- Fixed axle of a tricycle's front wheel. The wheel turns on two ball bearings; the axle is held in a fork.
- All positions are from the wheel's middle plane, the same on both sides.
- Bearings: 10 mm bore, 8 mm wide, from 27 to 35 mm; inner rings 15.1 mm across. Their outer rings are pressed into the hub, against steps at 27 mm.
- A loose spacer fills 35 to 50 mm.
- Fork end: 5 mm plate from 50 to 55 mm, with a 10.3 mm slot.
- Then a 1.5 mm safety washer and an M10 × 1 nut 10 mm high.
- Worst load: 1,500 N up on the wheel in a pothole.
- Tightening the nuts must not load the bearings sideways.
- Rain and road dirt. One per trike, 1,500 a year.

The nuts should clamp a solid stack, so the middle of the axle is a 13 mm shoulder, 54.15 mm long. It fills the space between the two inner rings and stays inside their 15.1 mm faces. Nut, washer, fork end, spacer and ring all press against it, and the balls feel nothing as long as the shoulder is no shorter than the distance between the hub's steps. With both at 54 mm nothing would be left for tolerance: a shoulder turned 0.1 mm short would let the nuts squeeze the balls sideways. So the shoulder is turned 54.1 to 54.2 mm long, and the hub's designer is asked to keep the steps at most 54.1 mm apart. The second bearing is pressed in by both its rings, while the first rests on both of its own, until it stops on the shoulder. Rings and spacers sit up to 0.1 mm further out on each side for it, and the fork ends spring open by that much.

Outside the shoulder it is 10 mm, to suit the bearings and the nuts. Each fork end carries 750 N, 21.5 mm from the bearing's middle: 16.1 Nm, or 164 MPa in the 10 mm section. The material is tempered 42CrMo4, with several times that yield, because a break here drops the wheel.

The axle is 139 mm long, which leaves 3 mm past each nut. It is turned from bar, with 0.8 mm chamfers to start the nuts, M10 × 1 on both ends, and zinc plate.

The part in CadQuery (millimetres):

```python
"""Front axle."""

import cadquery as cq

B6000 = (10, 26, 8, 15.1)
DROPOUT_T, FRONT_SPACING, FRONT_AXLE_D, FRONT_HUB_HALF = 5, 100, 10, 35
HOOK_T = 1.5
SHOULDER_EXTRA = 0.15  # turned 54.1 to 54.2 long, so that it is never shorter than the hub's steps are apart

SHOULDER, FRONT_END = FRONT_HUB_HALF - B6000[2] + SHOULDER_EXTRA / 2, FRONT_SPACING / 2 + DROPOUT_T + HOOK_T + 13

result = (
    cq.Workplane("XY")
    .circle(FRONT_AXLE_D / 2)
    .extrude(FRONT_END, both=True)
    .faces("<Z or >Z")
    .edges()
    .chamfer(0.8)
    .union(cq.Workplane("XY").circle(13 / 2).extrude(SHOULDER, both=True))
)
```
